- Purpose: the top edge of a ball cage's side wall. It ties two posts together and holds the upper ends of ten upright rods.
- Datum: the front post's bolt, at 0, measured rearward.
- Posts: 25.4 mm wide, M6 bolts at 0 and 589 mm; the bar lies on their inboard faces.
- Rods: 6.35 mm round, joined for good to the bar's inboard face at 36 mm and every 53.5 mm after that, up to 517.5 mm. They must find their places without measuring.
- Outboard face: takes 25 mm wide self-adhesive tape for number panels.
- Room: up to 20 mm ahead of the front bolt, where a gate slides; no further than the rear post's back face, 12.7 mm behind its bolt.
- Load: 18 N outward, spread along the bar, from the balls in a sharp turn.
- Two a year; keep it light.

A flat bar does this job: one face for rods, the other for tape. The 25 mm tape sets the height, so I take 25.4 x 3.2 mm bar in 6061-T6, which welds to the rods.

Each rod has a notch 4 mm wide and 0.6 mm deep. A 6.35 mm rod sunk 0.6 mm is 3.7 mm wide at the surface, so it rests on the notch's floor and can't roll aside while it is welded. The balls push the rods onto the bar, not off it.

Notches weaken the bar, so I check it there: 18 x 589/8 = 1,325 N mm on 25.4 x 2.6²/6 = 28.6 mm³ is 46 MPa. The rods' welds soften the bar there to a yield of about 105 MPa, so it holds 2.3 times over.

The bar is sawn to 614.4 mm, ending flush with both posts' outer faces. Two 6.6 mm holes are drilled in a jig, and the notches are milled.

CAD program (build123d, mm):

```python
"""Rim bar. It lies along z, which points rearward, with the front post's bolt at z = -148; the rods' face is +y."""

import math
from collections import namedtuple
from build123d import *

Bore = namedtuple("Bore", "at along d depth tap thread sink", defaults=(0, 0, 0))  # a drilled hole; tap and thread: size and length; sink: a 90 degree countersink
TUBE = 25.4
FLAT = 3.2  # the bar's thickness
M6_CLEAR = 6.6
MIDDLE_X = -148
REAR_X = 441
ROD_X = -112
ROD_PITCH = 53.5
RODS = 10
RIM_NOTCH = (4, 0.6)


def tan(a): return math.tan(math.radians(a))


SIDE_ROD_X = [ROD_X + ROD_PITCH * k for k in range(RODS)]


def drill(bores):
    """Cuts holes into the piece that is being built; a blind tapped hole ends in the drill's point."""
    cutters = []
    for b in bores:
        mouth = [(b.sink / 2, 0), (b.d / 2, (b.sink - b.d) / 2)] if b.sink else [(b.d / 2, 0)]
        wall = [(b.tap / 2, 0), (b.tap / 2, b.thread)] if b.tap else [*mouth, (b.d / 2, b.depth)]
        floor = [(b.d / 2, b.thread), (b.d / 2, b.depth), (0, b.depth + b.d / 2 / tan(59))] if b.tap and b.depth > b.thread else [(0, b.depth)]
        section = Face(Wire.make_polygon([(r, 0, z) for r, z in [(0, 0), *wall, *floor]]))
        cutters.append(Solid.revolve(section, 360, Axis.Z).moved(Location(Plane(b.at, z_dir=b.along))))
    if cutters:
        add(cutters, mode=Mode.SUBTRACT)


def through_flat(z, x=0, d=M6_CLEAR):
    return Bore((x, FLAT / 2, z), (0, -1, 0), d, FLAT + 1)


def flat_bar(z0, z1, bores, width=TUBE):
    with BuildPart() as bar:
        with BuildSketch(Plane.XY.offset(z0)):
            Rectangle(width, FLAT)
        extrude(amount=z1 - z0)
        drill(bores)
    return bar.part


RIM_BAR = (MIDDLE_X - TUBE / 2, REAR_X + TUBE / 2, [through_flat(MIDDLE_X), through_flat(REAR_X)])

width, depth = RIM_NOTCH
with BuildPart() as bar:
    add(flat_bar(*RIM_BAR))
    with Locations(*[(0, FLAT / 2, x) for x in SIDE_ROD_X]):
        Box(TUBE, 2 * depth, width, mode=Mode.SUBTRACT)

result = bar.part
```
